Cables climb inside a hollow sheet steel post at the back of a robot, and this part closes the post's open rear. Measured from the post's top edge and centreline, the rear face is 60 mm wide with a 38 mm opening, and carries four M3 nuts at ±23.5 mm, 10 and 170 mm down. From 180 to 200 mm down, the post's side edges slope forward at 45° toward a connector plate, whose top edge lies 202 mm down and whose outer face is 27 mm ahead of the post's rear face. Fitters take the cover off to reach the cables, and it must keep fingers and dropped screws out. Some of the cables feed motors at 200 V, so the cover must be bonded to the post, which is earthed. It carries no load beyond a push of the hand; 1,000 are needed each year, for indoor use.

One strip of 1.5 mm DC01 does the whole job: laser cut, bent once and powder coated. No tool of its own is needed.

The strip is 60 mm wide, the full width of the post, so it lies on both lips beside the opening and its edges line up with the post's sides. The flat part runs down from the post's top. Just below the lower screws it bends forward by 45° and follows the sloping side edges about half a millimetre away, so the underside is closed without a second piece. 

It reaches 24 mm forward and stops about 3 mm behind the connector plate's face, so the two need not be fitted to each other.

Four 3.4 mm holes take M3 screws from behind, and the cover comes off without moving anything else. Round each hole the outer face is masked from the powder, 8 mm across, and a toothed washer under each screw's head bonds the cover to the post through its nuts.

CAD program (build123d, mm):

```python
"""Post cover, drawn where it stands on the robot: x points forward and z up.

The post's top edge is at z = 374, its centreline at y = 5 and its rear face at x = -136.
"""

import math
from typing import NamedTuple
from build123d import *

PITCH = {3: 0.5, 4: 0.7, 5: 0.8, 6: 1.0, 8: 1.25}
CLEAR = {3: 3.4, 4: 4.5, 5: 5.5, 6: 6.6}
UP = (0, 0, 1)
AHEAD = (1, 0, 0)
BACK = (-1, 0, 0)
RIGHT = (0, -1, 0)
CUT = Mode.SUBTRACT


class Holes(NamedTuple):
    """A set of like holes: their mouths, the way out of the metal, and how they are finished."""
    d: float
    depth: float
    at: list
    out: tuple = UP
    kind: str = "drill"      # drill, ream, ream blind, tap (blind) or tap through
    seat: tuple = ()         # counterbore: diameter, depth
    sink: float = 0          # countersink: diameter

    def places(self, above=0):
        return [Plane(Vector(p) + Vector(self.out).normalized() * above, z_dir=self.out).location for p in self.at]


SHEET = 1.5
BEND_R = 1.5
CLINCH = {3: (4.2, 6.3, 1.5), 4: (5.4, 7.9, 2)}      # self-clinching nuts: hole, body, height
BOX_REAR = -107.5
POST_REAR = -136
POST_Y = 5
POST_HALF = 30
POST_TOP = 374
POST_KNEE = 197
POST_SCREW_Y = 23.5
POST_SCREW_Z = (204, 364)
PANEL_X = BOX_REAR - SHEET


def drill(*sets):
    """Cuts sets of holes; threads stand at their major diameter, with the core hole three pitches deeper."""
    for holes in sets:
        r, z = holes.d / 2, -holes.depth
        outline = [(r, 0.3), (r, z)]
        if holes.kind == "tap":
            outline += [(r - PITCH[holes.d] / 2, z), (r - PITCH[holes.d] / 2, z - 3 * PITCH[holes.d])]
        if holes.seat:
            outline[:1] = [(holes.seat[0] / 2, 0.3), (holes.seat[0] / 2, -holes.seat[1]), (r, -holes.seat[1])]
        if holes.sink:
            outline[:1] = [(holes.sink / 2, 0), (r, r - holes.sink / 2)]
        outline = [(0, outline[0][1]), *outline, (0, outline[-1][1])]
        bit = Solid.revolve(Face(Wire.make_polygon([(u, 0, v) for u, v in outline])), 360, Axis.Z)
        with Locations(*holes.places()):
            add(bit, mode=CUT)


def fold(plane, points, span, t=SHEET, r=BEND_R):
    """Adds a bent strip of sheet: its middle line runs through points on the plane, its width over span along the plane's normal."""
    line, sides = [Vector(p) for p in points], []
    ways = [(b - a).normalized() for a, b in zip(line, line[1:])]
    for side in (t / 2, -t / 2):
        edges, here = [], line[0] + Vector(UP).cross(ways[0]) * side
        for corner, a, b in zip(line[1:], ways, ways[1:]):
            hand, back = math.copysign(1, a.cross(b).Z), (r + t / 2) * math.tan(math.radians(a.get_angle(b) / 2))
            centre = corner - a * back + Vector(UP).cross(a) * hand * (r + t / 2)
            arc = [centre - Vector(UP).cross(w) * hand * (r + t / 2 - hand * side) for w in (a, (a + b).normalized(), b)]
            edges += [Edge.make_line(here, arc[0]), Edge.make_three_point_arc(*arc)]
            here = arc[2]
        sides.append(Wire([*edges, Edge.make_line(here, line[-1] + Vector(UP).cross(ways[-1]) * side)]))
    ends = [Edge.make_line(sides[0] @ u, sides[1] @ u) for u in (0, 1)]
    extrude(plane.offset(span[0]) * Face(Wire([*sides[0].edges(), *sides[1].edges(), *ends])), span[1] - span[0], dir=plane.z_dir)


SIDE_VIEW = Plane((0, 0, 0), x_dir=AHEAD, z_dir=RIGHT)       # x and z; its normal is -y
POST_NUT_HOLES = Holes(CLINCH[3][0], SHEET, [(POST_REAR, POST_Y + s * POST_SCREW_Y, z) for s in (-1, 1) for z in POST_SCREW_Z], BACK)

x, run = POST_REAR - SHEET / 2, PANEL_X - POST_REAR - 3
with BuildPart() as cover:
    fold(SIDE_VIEW, [(x, POST_TOP), (x, POST_KNEE - 0.5), (x + run, POST_KNEE - 0.5 - run)], (-POST_HALF - POST_Y, POST_HALF - POST_Y))
    drill(Holes(CLEAR[3], SHEET, [(POST_REAR - SHEET, y, z) for _, y, z in POST_NUT_HOLES.at], BACK))

result = cover.part
```
